Each large joint of a robot arm needs a cover over its electronics, removable for service and safe to brush against. Each arm has two such joints, so 10,000 covers a year.

Datum: the highest point of the joint's open rim, z up along the joint's axis, angles from that point. The rim is 148 mm across and slopes down at 14° to z = -36.9 on the far side. A foam seal lies on it, 3 mm thick, to be squeezed to 2. Six posts with M3 threads stand on a 65 mm radius at 30°, 90° and so on, with their tops at z = 1.1. The board under them is 138 mm across, with its top at z = -8.9. Plugs and leads on the board reach up to about z = 4. Expect knocks, dust and splashes.

The cover carries no load but has to survive knocks, and 10,000 a year pay for a mould: PC-ABS, with 2.2 mm walls. It is parted round the bead on its slanted rim, at the top of the bead's lower round, which would otherwise be an undercut. So there is no parting line across the visible dome. A hand can brush the line on the bead, so its flash is held to 0.05 mm. The side tapers by 3° to leave the mould, and a 12 mm radius takes the edge off for anyone who leans on it.

The crown rises to z = 11.5, which leaves its inside over 5 mm above the leads at the middle. The screws sit in six pockets on 2 mm seats that rest on the posts, so the posts set the foam's squeeze and not the screwdriver. The pockets are open toward the side, and come out with a straight pull. A bead 2.6 mm high stiffens the rim between the screws, where the foam pushes back. On the rim's high side it stands about 4.5 mm out from the dome, where a sharp edge of 76° could scratch a hand or an arm. So the bead's outer edges are rounded by 1 mm, which leaves the foam at least 2.5 mm of flat rim to press on. The pockets' rims would be sharp too, and need the same radius. They are inside corners of the mould, so these are finished with a ball cutter 2 mm across, which leaves 1 mm all round each pocket. The program draws these rims without that radius, so the mould's drawing calls for it.

CAD program (CadQuery, mm):

```python
"""Large cap. Heights start at the joint's front face, on its axis: the brief's datum, the rim's highest point, is at x = 74, z = 157.5."""

import math
import cadquery as cq

WEB = 5
GEAR_AT = 1
STAR_CLEAR = 1
PIN_HEAD_H = 4
PIN_TRAVEL = 3
DECK = 4
PILOT_H = 5
BOARD_T = 1.6
POST_L = 10
CAP_WALL, CAP_CROWN, CAP_BEAD, CAP_SEAT_T, CAP_POCKET = 2.2, 2.5, 2.6, 2, 6.4
CAP_EDGE = 1  # radius of the bead's outer edges, and of the pockets' rims, where the mould's ball cutter leaves it
FOAM_SET = 2
CLEAR = {3: 3.4}


def tan(degrees):
    return math.tan(math.radians(degrees))


# Heights run from the housing's front face toward the cap; the port points along +X.
d, front, back, slant = 148, 81, 88, 14
cap_round, post_r, posts = 12, 65, (30, 90, 150, 210, 270, 330)
spline_h, race_h, brim_h = 14, 24, 4
stack, turns, board_post = 36, 10, 30

r = d / 2
top = front + back
seam = front + r + 2.5  # the slanted rim, on the port's side
shoulder = GEAR_AT + spline_h + race_h + brim_h
stack_at = shoulder + WEB + 1 + turns
stator_top = stack_at + stack + turns
star_at = stator_top + 1
pin_at = star_at - STAR_CLEAR - PIN_HEAD_H
plate_at = pin_at + PIN_HEAD_H + PIN_TRAVEL + PILOT_H
board_at = plate_at + DECK + board_post
post_top = board_at + BOARD_T + POST_L
low = seam - d * tan(slant) - 3

# The slanted face between housing and cap.
rim_plane = cq.Plane(origin=(0, 0, seam - r * tan(slant)), xDir=(1, 0, tan(slant)), normal=(-tan(slant), 0, 1))


def rim_slab(thickness):
    """A wide slab that lies on the foam, parallel to the slanted rim."""
    return cq.Workplane(rim_plane).workplane(offset=FOAM_SET).rect(2 * d, 2 * d).extrude(thickness)


def pad(length, width, corner, start, end, draft):
    """A drafted pad with round corners that has these sizes at its end."""
    grow = abs(end - start) * tan(draft)
    wide = cq.Sketch().rect(length + 2 * grow, width + 2 * grow).vertices().fillet(corner + grow)
    narrow = cq.Sketch().rect(length, width).vertices().fillet(corner)
    return (
        cq.Workplane("XY")
        .placeSketch(
            wide.moved(cq.Location(cq.Vector(0, 0, start))),
            narrow.moved(cq.Location(cq.Vector(0, 0, end))),
        )
        .loft(ruled=True)
    )


def at_posts(piece, radius):
    """The piece at every post, with X pointing outward."""
    return (
        cq.Workplane("XY")
        .polarArray(radius, posts[0], 360, len(posts))
        .eachpoint(lambda loc: piece.val().moved(loc))
    )


def dome(wall):
    """The cap's crown and tapered side, a wall's thickness inside its skin."""
    corner = (r - wall - (top - low) * tan(3), top - CAP_CROWN - wall)
    half = math.atan(CAP_CROWN / corner[0])  # half the crown's arc
    mid_x = corner[0] / (2 * math.cos(half))
    outline = (
        cq.Workplane("XY")
        .moveTo(0, top - wall)
        .lineTo(0, low)
        .lineTo(r - wall, low)
        .lineTo(*corner)
        .threePointArc((mid_x, top - wall - mid_x * math.tan(half / 2)), (0, top - wall))
        .close()
        .val()
    )
    section = (
        cq.Sketch()
        .face(outline)
        .vertices(cq.selectors.NearestToPointSelector((*corner, 0)))
        .fillet(cap_round - wall)
    )
    return cq.Workplane("XZ").placeSketch(section).revolve(360, (0, 0, 0), (0, 1, 0))


# round the rim; the mould parts at the top of its lower round
bead_r = (d + 1.6) / 2
bead = (
    cq.Workplane("XZ")
    .polyline([(0, low), (bead_r + (seam + 7 - low) * tan(0.6), low), (bead_r, seam + 7), (0, seam + 7)])
    .close()
    .revolve(360, (0, 0, 0), (0, 1, 0))
    .intersect(rim_slab(CAP_BEAD))
    .edges("not %LINE")
    .fillet(CAP_EDGE)
)

pocket = pad(20, CAP_POCKET, CAP_POCKET / 2 - 0.2, top + 1, post_top + CAP_SEAT_T, 2)  # the radius of its rim is not drawn
cap_outside = (
    dome(0)
    .intersect(rim_slab(d))
    .union(bead)
    .cut(at_posts(pocket, post_r + 10 - CAP_POCKET / 2))
)

wide = CAP_POCKET + 3.2
seat = pad(20, wide, wide / 2 - 0.2, top + 1, post_top, 2)
cap_room = dome(CAP_WALL).cut(at_posts(seat, post_r + 10 - wide / 2))

screw_holes = (
    cq.Workplane("XY", origin=(0, 0, post_top - 1))
    .polarArray(post_r, posts[0], 360, len(posts))
    .circle(CLEAR[3] / 2)
    .extrude(CAP_SEAT_T + 1)
)

result = cap_outside.cut(cap_room).cut(screw_holes)
```
